A 5.5 kg, air-cooled RF matching box, bolted to a flat plate, needs an earthed base that carries everything else and stays open at the top. With x along the box from the centre of its underside, three cross panels, 198.5 mm wide and 99 mm high, have their faces at x = -164, 35 and 164 mm; the load capacitor's bracket is screwed down round x = 5, y = -68, a coil comb round x = -87.75, y = -7, and a 60 x 160 mm control board at x = 120, y = 10, while mounting flanges screw to both long walls 13 mm up, and the cover 91.5 mm up. The front wall passes a 32 mm square connector flange at x = 59.5, z = 78.5, and upright D-subs at (122.5, 35.5), (104.5, 70.5), (122.5, 70.5) and, with 25 ways, (140.5, 59.5); it also takes an M4 earth screw at (101, 31) and lets a screwdriver through to the RF detector's trimmers at (94, 72) and (94, 86); the long walls also need 2300 mm² of air outlets that stop a 12 mm finger, on 300 boxes a year.

The base has to hold three panels square, earth them and pass air and connectors through its sides. I fold one U from 1.5 mm 5052 aluminium, with walls 199 mm apart inside, so the panels have 0.25 mm of play a side. The blank of about 328 x 400 mm weighs 0.53 kg; in steel it would weigh 1.5 kg. Turret punching and folding need no dedicated tools for 300 a year, and a clear conversion coat that conducts keeps the screwed seams earthed.

- **Screws:** seven hold each panel, three in the floor and two in each wall. All case and floor screws are countersunk, so the underside lies flat on the plate.
- **Vents:** 208 holes of 3.8 mm give 208 x 11.34 = 2360 mm² and stop a finger.
- **Connectors:** a 35 mm square window lets the 32 mm flange through with 1.5 mm all round. The D-sub openings are 1.2 mm larger all round than a socket's shell, which also lets a plug's larger shell through.

The part in CadQuery (millimetres):

```python
"""Chassis."""

import cadquery as cq

LENGTH, WIDTH, HEIGHT = 328, 202, 102
T, BEND_R = 1.5, 1.5
SETBACK = T + BEND_R
END, SIDE = LENGTH / 2, WIDTH / 2
INNER = SIDE - T
LIP_SCREW = 8.5
DIVIDER_X = 35  # its face in the control bay
SEAM_X = (DIVIDER_X - LIP_SCREW, LIP_SCREW - END, END - LIP_SCREW)  # divider, output panel, end panel
SEAM_Y, SEAM_Z = (-75.5, 0, 75.5), (31, 75)
ROW_X = (-140.5, -57, DIVIDER_X - LIP_SCREW, 140.5)
COVER_SCREW_Z, ANGLE_SCREW_Z = 91.5, 13
SINK_D, SINK_HOLE = 6, 4
CLINCH = {3: 4.2, 4: 5.4}
VENT_D, VENT_COLUMN, VENT_ROW = 3.8, 4.72, 5.6
STRIP_X, STRIP_Z = -68, 39.5
REAR_STRIP = (-82, 76)
N_X = 59.5
N_Z = 78.5
N_WINDOW = 35
NULL_X, NULL_Z, NULL_D = 94, (86, 72), 6  # screwdriver holes to the detector's trimmers
DSUB = {9: (16.3, 25), 25: (38.4, 47.04)}  # IEC 60807-3: shell width, screw pitch
DSUB_H = 7.9
DSUB_CUT = 1.2
JACK_HOLE = 3.1
PORTS = {"power": (9, 122.5, 35.5), "probe": (9, 104.5, 70.5), "serial": (9, 122.5, 70.5), "analog": (25, 140.5, 59.5)}  # ways, x, z
EARTH_AT = (101, 31)  # x, z
LOAD = (-68, 35)
CAP_L = 115
POST_L = 50
PLATE_T = 3
CAP_X = DIVIDER_X - T - POST_L - PLATE_T  # drive ends
FIXED_X = CAP_X - CAP_L  # fixed ends
BRACKET_SCREWS = [(x, y) for x in (18, 31) for y in (-18, 18)]
STRAP_T = 1
COIL_Y = -7
TUBE_D = 8
COIL_TURNS = 11
COIL_EXIT = 75
COIL_RISE = CAP_L + STRAP_T
COIL_PITCH = COIL_RISE / (COIL_TURNS + COIL_EXIT / 360)
COIL_X = FIXED_X - STRAP_T - TUBE_D / 2  # its cold end
COMB_TURN = 5
COMB_AT = (COIL_X + COMB_TURN * COIL_PITCH, COIL_Y)
COMB_SCREWS = [(x, 0) for x in (-30, 30)]
BOARD_AT = (120, 10)
BOARD_HOLES = [(x, y) for x in (-25, 25) for y in (-75, 0, 75)]


def vents(u, v, columns, du=VENT_COLUMN, dv=VENT_ROW):
    """Staggered holes about u, v; columns gives the number in each."""
    return [(u + (i - (len(columns) - 1) / 2) * du, v + (k - (n - 1) / 2) * dv) for i, n in enumerate(columns) for k in range(n)]


def about(centre, points):
    return [(centre[0] + u, centre[1] + v) for u, v in points]


WALL_SINKS = [(x, z) for x in SEAM_X for z in SEAM_Z] + [(x, COVER_SCREW_Z) for x in ROW_X]
FLOOR_SINKS = [(x, y) for x in SEAM_X for y in SEAM_Y] + about((CAP_X, LOAD[0]), BRACKET_SCREWS) + about(COMB_AT, COMB_SCREWS)
JACKS = [(x, z + s * DSUB[ways][1] / 2) for ways, x, z in PORTS.values() for s in (-1, 1)]
STANDOFFS = about(BOARD_AT, BOARD_HOLES)


def d_shape(ways, grow=0):
    """A D-sub's shell outline, grown all round and stood on end, with sides at 10 degrees."""
    wide, high, r = DSUB[ways][0] + 0.9 + 2.4 * grow, DSUB_H + 2 * grow, 2.4 + grow
    return cq.Sketch().trapezoid(wide, high, 80, angle=90).vertices().fillet(r)


# The bent sheet
inside = (
    cq.Workplane("XY", origin=(0, 0, T))
    .box(LENGTH, 2 * INNER, HEIGHT, centered=(True, True, False))
    .edges("|X and <Z")
    .fillet(BEND_R)
)
chassis = (
    cq.Workplane("XY")
    .box(LENGTH, WIDTH, HEIGHT, centered=(True, True, False))
    .edges("|X and <Z")
    .fillet(SETBACK)
    .cut(inside)
)

# Front wall; the angle screws go through both walls
chassis = (
    chassis.copyWorkplane(cq.Workplane("XZ", origin=(0, -SIDE, 0)))
    .placeSketch(*[d_shape(ways, DSUB_CUT).moved(cq.Location(cq.Vector(x, z, 0))) for ways, x, z in PORTS.values()])
    .cutBlind(-T)
    .moveTo(N_X, N_Z)
    .rect(N_WINDOW, N_WINDOW)
    .cutBlind(-T)
    .pushPoints(vents(STRIP_X, STRIP_Z, [6, 5] * 14 + [6]))
    .hole(VENT_D, T)
    .pushPoints([EARTH_AT])
    .hole(CLINCH[4], T)
    .pushPoints([(NULL_X, z) for z in NULL_Z])
    .hole(NULL_D, T)
    .pushPoints(JACKS)
    .hole(JACK_HOLE, T)
    .pushPoints(WALL_SINKS)
    .cskHole(SINK_HOLE, SINK_D, 90, T)
    .pushPoints([(x, ANGLE_SCREW_Z) for x in ROW_X])
    .hole(CLINCH[3])
)

# Rear wall, from outside: local x is up
chassis = (
    chassis.copyWorkplane(cq.Workplane("ZX", origin=(0, SIDE, 0)))
    .pushPoints([(z, x) for x, z in vents(*REAR_STRIP, [3, 2] * 9 + [3])])
    .hole(VENT_D, T)
    .pushPoints([(z, x) for x, z in WALL_SINKS])
    .cskHole(SINK_HOLE, SINK_D, 90, T)
)

# Floor, from below: local x is along the width
chassis = (
    chassis.copyWorkplane(cq.Workplane("YX"))
    .pushPoints([(y, x) for x, y in STANDOFFS])
    .hole(CLINCH[3], T)
    .pushPoints([(y, x) for x, y in FLOOR_SINKS])
    .cskHole(SINK_HOLE, SINK_D, 90, T)
)

result = chassis
```
